The back of a table robot's body, one a year, stands between two side walls that leave 123.9 mm at the foot and 91.9 mm at the top, and it leans 4.6 degrees between base and top plate, 155 mm apart. Measured from the middle of its foot and seen from outside, a USB-B socket lies 42.1 mm to the left and a 5.5 x 2.1 mm power socket 11.6 mm to the left, both centred about 22 mm up, and both must take their plugs from outside. Staff change the cells through this wall by hand, in a 58 mm wide, 62 mm high holder that rides on the door, and two 1.3 mm wires must come out near one top corner.

Openings take over two fifths of this wall, so the layout is about leaving enough board between them. It is 5 mm foam board, knife-cut square and painted.

The door opening is 84 x 80 mm, which takes the 58 x 62 mm holder with room for fingers, and its sill stands 42 mm up. The two plug windows are 15 x 15 mm and end 29.6 mm up, so a 12.4 mm band of board carries the door's hinge.

The taper leaves the least board beside the door opening at its top corners, 7.3 mm on each side. The opening could not grow much wider there. Above it, 33 mm of wall remains for the door's stop and strap.

A 4 mm hole, 38 mm off the middle and 143 mm up, passes the two wires side by side and keeps 7 mm to the wall's edge.

CAD program (CadQuery, mm):

```python
"""Rear wall, lying on its inner face, the middle of its foot at the origin and its top toward +y."""

import math
import cadquery as cq

T = 5
GLUE_LINE = 0.1  # beside the front and rear walls
BODY_H = 165  # with both plates
FOOT_W, FOOT_D = 134, 124  # outside the walls, on the base
CREST_W, CREST_D = 102, 99  # outside the walls, under the top plate
WALL_H = BODY_H - 2 * T
SIDE_LEAN = math.degrees(math.atan((FOOT_W - CREST_W) / 2 / WALL_H))
FRONT_LEAN = math.degrees(math.atan((FOOT_D - CREST_D) / 2 / WALL_H))
HATCH_W = 84
HATCH_H = 80
HATCH_SILL = 42
PORT_W, PORT_H = 15, 15  # windows for a USB-B plug and a 5.5 x 2.1 barrel plug
LOOP_HOLE, LOOP_X, LOOP_UP = 4, 38, 143  # the loop's two bare ends are pushed out through it
PCB_T = 1.6
UNO_X = 4
USB_Y, JACK_Y, PORT_TALL = 38.1, 7.6, 11
STANDOFF_L = 12
DECK_T = 3
UNO_UP = DECK_T + STANDOFF_L + PCB_T  # from the base to the top of the board


def sin(degrees):
    return math.sin(math.radians(degrees))


def cos(degrees):
    return math.cos(math.radians(degrees))


def wall_blank(foot, crest, lean):
    """A square-cut trapezoid. Where it leans, the glue fills a wedge of 0.4 mm at foot and crest."""
    slope = (WALL_H - T * sin(lean)) / cos(lean)
    return (
        cq.Workplane("XY")
        .polyline([(-foot / 2, 0), (foot / 2, 0), (crest / 2, slope), (-crest / 2, slope)])
        .close()
        .extrude(T)
    )


def make_front_wall():
    sides = 2 * (T / cos(SIDE_LEAN) + GLUE_LINE)
    return wall_blank(FOOT_W - sides, CREST_W - sides, FRONT_LEAN)


wall = (
    make_front_wall()
    .pushPoints([(0, HATCH_SILL + HATCH_H / 2)])
    .rect(HATCH_W, HATCH_H)
    .cutBlind(T)
    .pushPoints([(-UNO_X - y, UNO_UP + PORT_TALL / 2) for y in (USB_Y, JACK_Y)])
    .rect(PORT_W, PORT_H)
    .cutBlind(T)
    .pushPoints([(LOOP_X, LOOP_UP)])
    .circle(LOOP_HOLE / 2)
    .cutBlind(T)
)

result = wall
```
